An ultrasonic sensor looks out through the skin of a delivery robot. The part wanted here fills the sensor's window, holds the sensor and keeps fingers and cloths off it.

Sizes in mm from the window's centre on the outer face:

- The window is an oval of 48 x 22 with round ends. The wall is 2.5 thick at the front of the robot and 3 at the back; one part must suit both.
- The sensor has two round transducers, 16 across and 12 long, at 13 left and right of centre. A board of 45 x 20 sits right behind them.
- Sound must pass out and back.
- The part is fitted from inside, and must not be pushed out or in by a thumb.
- 4,000 a year, two on each robot.

A stepped plug does all three jobs. Its front, 47.7 x 21.7, fills the window with 0.15 mm to spare on each side. Behind the wall a rim of 52 x 25, 1.5 mm thick, stops it from being pulled through and gives a face for adhesive. In the 2.5 mm wall it lies flush; in the 3 mm wall it sits 0.5 mm back.

Two sockets, 16.1 mm in bore and 5 mm deep, locate the transducers and stop well short of their board. With 0.1 mm of play they don't grip, so the sensor is bonded in at their mouths. The skin in front of them is only about 1.3 mm thick, so the sound holes are short.

Each transducer has 19 holes of 1.6 mm, too small for a finger. They open 38 of its 201 mm², or 19%. Whether that costs too much range has to be tested. ABS is moulded with one straight pull, along which the holes, the sockets and a pocket between them all lie. Without the pocket, front and rim would make a solid 4 mm beside that 1.3 mm skin, and the face would sink there. It is 2.7 mm deep from behind, as far as the sockets' floors, and leaves the same 1.3 mm. The edge round each socket stays about 3 mm thick, too narrow for a pocket, so the first mouldings have to be looked at for sink marks there.

The part in OpenSCAD (millimetres):

```openscad
// Centre grille. Its outer face lies 0.19 mm behind the origin; z points out of the robot, y up.

$fn = 96;

THIN_WALL = 2.5;
DRAFT = 1;
EDGE_DRAFT = 0.6;
TOWER_Z = 262;
RANGER_Z = 244;
RANGER_W = 48;
RANGER_H = 22;
TRANSDUCER_D = 16;
TRANSDUCER_PITCH = 26;
SIDES = [1, -1];  // right, left
seat = 1.5;
eps = 0.01;

function rise(degrees) = tan(degrees);

// Height of the collar's drafted front, that far inside its outer face
function collar_front(inset) =
    -(inset + (TOWER_Z - RANGER_Z) * rise(EDGE_DRAFT)) * cos(EDGE_DRAFT);

outside = collar_front(0);
flange_top = collar_front(THIN_WALL);
inside = collar_front(THIN_WALL + 1.5);

module oblong(width, height) {
    hull()
        for (side = SIDES)
            translate([side * (width - height) / 2, 0])
                circle(d = height);
}

// A round boss or hole; a taper widens it as it goes.
module peg(diameter, length, taper = 0) {
    cylinder(h = length, r1 = diameter / 2, r2 = diameter / 2 + length * rise(taper));
}

module plate() {
    translate([0, 0, inside]) {
        linear_extrude(outside - inside)
            oblong(RANGER_W - 0.3, RANGER_H - 0.3);
        linear_extrude(flange_top - inside)
            oblong(RANGER_W + 4, RANGER_H + 3);
    }
}

// A pocket as deep as the sockets, so that the face doesn't sink between them; the sockets' walls are added after it
module pocket() {
    width = TRANSDUCER_D + 2;
    height = TRANSDUCER_D + 3;
    depth = 5;
    spread = 2 * depth * rise(DRAFT);
    translate([0, 0, -seat])
        mirror([0, 0, 1])
            linear_extrude(depth, scale = [1 + spread / width, 1 + spread / height])
                square([width, height], center = true);
}

module socket_walls() {
    length = seat + 5 + collar_front(1);  // they end within the face
    for (side = SIDES)
        translate([side * TRANSDUCER_PITCH / 2, 0, -seat - 5])
            peg(TRANSDUCER_D + 3, length, DRAFT);
}

module transducer_sockets() {
    for (side = SIDES)
        translate([side * TRANSDUCER_PITCH / 2, 0, -seat])
            mirror([0, 0, 1])
                peg(TRANSDUCER_D + 0.1, 10, EDGE_DRAFT);
}

module sound_holes() {
    for (side = SIDES, ring = [0 : 2]) {
        count = max(6 * ring, 1);
        for (i = [0 : count - 1])
            translate([side * TRANSDUCER_PITCH / 2, 0, -seat - 1])
                rotate([0, 0, i * 360 / count])
                    translate([3.1 * ring, 0, 0])
                        cylinder(r = 0.8, h = seat + 1 + eps);
    }
}

difference() {
    union() {
        difference() {
            plate();
            pocket();
        }
        socket_walls();
    }
    transducer_sockets();
    sound_holes();
}
```
